An angler sets the strength of a reel's drag by hand before fishing, and this is the piece he turns. It sits in a steel follower that the drag lever turns, and pushes on the middle of a hardened thrust cap that doesn't turn with it.

Count from the follower's inner face, outward. The follower has an M8 × 0.75 thread up to 9.63 mm, then a 9.5 mm bore up to 17 mm. The cap's face is at −0.57 in the middle setting. From there the push must go at least 0.6 mm further in, but never the full 0.85 mm, or free spool is lost. The lever's top face lies between 17.7 and 19.4 mm and rises beyond 40 mm radius. The crank's arm sweeps over the knob, 30.2 mm out at its nearest, and the crank's 20.5 mm nose stands beside it, 32.5 mm from axis to axis.

The thrust reaches 1,730 N. The setting mustn't creep as the lever moves, and wet fingers have to turn it. It sees salt spray. 600 a year.

Wet fingers want a broad rim, so the head is 33 mm across with a straight knurl of 64 fine teeth. Its underside stays above the lever even when wound right in.

The stem carries 8.5 mm of M8 × 0.75 thread. With half its length in metal, 1,730 N shears it at about 18 MPa, so 6061 aluminium will do. It would not survive turning on the hardened cap, though. A 4.1 mm hole in the end takes a 4 mm hardened pin, set in retaining compound, that stands out 0.4 mm and pivots on the cap's centre, where rubbing has little leverage.

Above the thread the stem steps out to 9.3 mm. That shoulder meets the end of the follower's thread and ends the push. A stock 8 mm pin is too rough to set that point: in a 7.5 mm hole, which aims at 0.8 mm, it can be 0.25 mm too long, which costs the free spool, or as much too short, which ends the push at 0.55 mm. So the hole is 7.2 mm deep, which leaves even the shortest pin 0.15 mm to spare, and the seated pin is ground until its tip is 10.9 ± 0.05 mm from the shoulder. The push then ends after 0.65 to 0.75 mm and leaves at least 0.1 mm of the gap. A groove for a 7 × 1.5 mm O-ring, squeezed in the 9.5 mm bore, holds the setting. The knob is turned, drilled and threaded, and its knurl is hobbed.

CAD program (CadQuery, mm):

```python
"""Preset knob. Turns with the lever; a hardened pin in its stem pivots on the middle of the thrust cap.

Z points outward from the head's underside, which lies 20.93 mm out from the follower's inner face in the middle setting.
Names that end in _X, and end and groove, are stations along the reel's axis, where that inner face is at 76.57.
"""

from math import acos, cos, degrees, pi, radians, sin, tan
import cadquery as cq

RIGHT_BEARING_X = 65.5
CAP_T = 2.5
TIP_D = 4
TIP_L = 8
TIP_OUT = 0.4
TIP_GRIND = 0.4  # off a pin of 8, once it is seated: its tip ends 10.9 +-0.05 from the shoulder at STEM_X
KNOB_X, KNOB_H, KNOB_STEP, KNOB_MODULE, KNOB_TEETH, STEM_D, STEM_X = 97.5, 6.4, 1.5, 0.5, 64, 9.5, 86.9
CAP_X = RIGHT_BEARING_X + 8


def polar(radius, angle):
    return radius * cos(radians(angle)), radius * sin(radians(angle))


def turn(*corners, zero=0):
    """Revolves an outline of (diameter, height) corners about Z. Heights count from zero."""
    outline = cq.Workplane("XZ").polyline([(d / 2, z - zero) for d, z in corners]).close()
    return outline.revolve(360, (0, 0, 0), (0, 1, 0))


def teeth(count, module):
    """The outline of an involute spur gear of 20 degrees, with a tooth on +X."""
    pitch = module * count / 2
    base, root, tip = pitch * cos(radians(20)), pitch - 1.25 * module, pitch + module
    involute = lambda r: tan(acos(min(base / r, 1))) - acos(min(base / r, 1))
    half = lambda r: degrees(pi / 2 * module / (2 * pitch) + involute(pitch) - involute(r))
    gear = cq.Workplane("XY").moveTo(*polar(root, -half(root)))
    for angle in (360 * k / count for k in range(count)):
        gear = (
            gear.threePointArc(polar(pitch, angle - half(pitch)), polar(tip, angle - half(tip)))
            .threePointArc(polar(tip, angle), polar(tip, angle + half(tip)))
            .threePointArc(polar(pitch, angle + half(pitch)), polar(root, angle + half(root)))
            .threePointArc(polar(root, angle + 180 / count), polar(root, angle + 360 / count - half(root)))
        )
    return gear.close()


end, rim, groove = CAP_X + CAP_T + TIP_OUT, KNOB_MODULE * (KNOB_TEETH + 2), STEM_X + 1.5
knob = turn(
    (0, end), (8 - 2 * 0.6, end), (8, end + 0.6), (8, STEM_X - 2), (6.9, STEM_X - 2), (6.9, STEM_X),
    (STEM_D - 0.2, STEM_X), (STEM_D - 0.2, groove), (7, groove), (7, groove + 2),
    (STEM_D - 0.2, groove + 2), (STEM_D - 0.2, KNOB_X), (rim - 2.5, KNOB_X), (rim - 2.5, KNOB_X + KNOB_STEP),
    (rim, KNOB_X + KNOB_STEP), (rim, KNOB_X + KNOB_H - 0.5), (rim - 2 * 0.5, KNOB_X + KNOB_H), (0, KNOB_X + KNOB_H),
    zero=KNOB_X,
)

# a straight knurl, cut as fine teeth
knurl = cq.Workplane("XY").circle(rim).extrude(KNOB_H).cut(teeth(KNOB_TEETH, KNOB_MODULE).extrude(KNOB_H))
knob = knob.cut(knurl)

pin_hole = cq.Workplane("XY", origin=(0, 0, end - KNOB_X)).circle((TIP_D + 0.1) / 2).extrude(TIP_L - TIP_OUT - TIP_GRIND)
result = knob.cut(pin_hole)
```
